Where the cables enter a robot's lower arm, a round cover closes the shoulder hub, and it needs a seal. The cover is aluminium sheet, 4.76 mm thick and 262 mm across. The hub's opening is 226 mm, and fitters need all of it to reach the reducer screws inside. Cover and opening share one centre, and six M5 screws stand evenly on a 244 mm circle round it. The hub face is milled flat.

The inside is dry and holds only cables; outside there is coolant mist, oil and the odd splash, at 5 to 45 °C. The arm swings about the cover's centre, so the seal always stands upright, but any part of it may come lowest. One per robot, 1,500 robots a year.

A milled face needs little rubber on it, so I choose a 0.6 mm NBR sheet that squeezes to 0.5 mm at the screws. It stands oil and coolant mist.

Between the screws the cover is too limp to hold that squeeze. They are about 122 mm apart, and squeezing the rubber by a sixth takes at least 0.7 MPa, which is 12.6 N on each millimetre of an 18 mm wide ring. Even if a strip of cover 50 mm wide (449 mm⁴) carries this, held firmly at both screws, it bows by 12.6 × 122⁴ / (384 × 70,000 × 449) = 0.23 mm, and the squeeze is only 0.1 mm. Fitted dry, the ring can let coolant in midway between the screws. So I have it fitted with a thin film of non-setting, oil-proof jointing compound on both faces, which fills what the light pressure there leaves open. As the film never sets, the cover still comes off for work on the reducer screws; fitters then wipe the faces clean and brush on a new film.

The ring takes the cover's 262 mm outside and the full 226 mm opening inside, so it never narrows the way to the reducer screws. Its 18 mm width puts the screw circle exactly in the middle, and each 5.5 mm hole keeps 6.2 mm of rubber on both sides.

It is cut on a steel-rule die. The piece is the same from both faces and in all six positions, so it cannot be fitted wrongly.

CAD program (CadQuery, mm):

```python
"""Shoulder gasket."""

import cadquery as cq

GASKET_SHEET = 0.6
CLEAR = {3: 3.4, 4: 4.5, 5: 5.5, 6: 6.6, 8: 9, 10: 11, 12: 13.5, 16: 18.5}
SHOULDER_HUB = {"opening": 226, "cover_d": 262, "cover_bolts": {"size": 5, "count": 6, "circle": 244, "start": 0}}


def make_shoulder_gasket():
    """It is fitted with a thin film of non-setting, oil-proof jointing compound on both faces, as the cover bows between its screws."""
    bolts = SHOULDER_HUB["cover_bolts"]
    return (
        cq.Workplane("XY")
        .circle(SHOULDER_HUB["cover_d"] / 2)
        .circle(SHOULDER_HUB["opening"] / 2)
        .polarArray(bolts["circle"] / 2, bolts["start"], 360, bolts["count"])
        .circle(CLEAR[bolts["size"]] / 2)
        .extrude(GASKET_SHEET)
    )


result = make_shoulder_gasket()
```
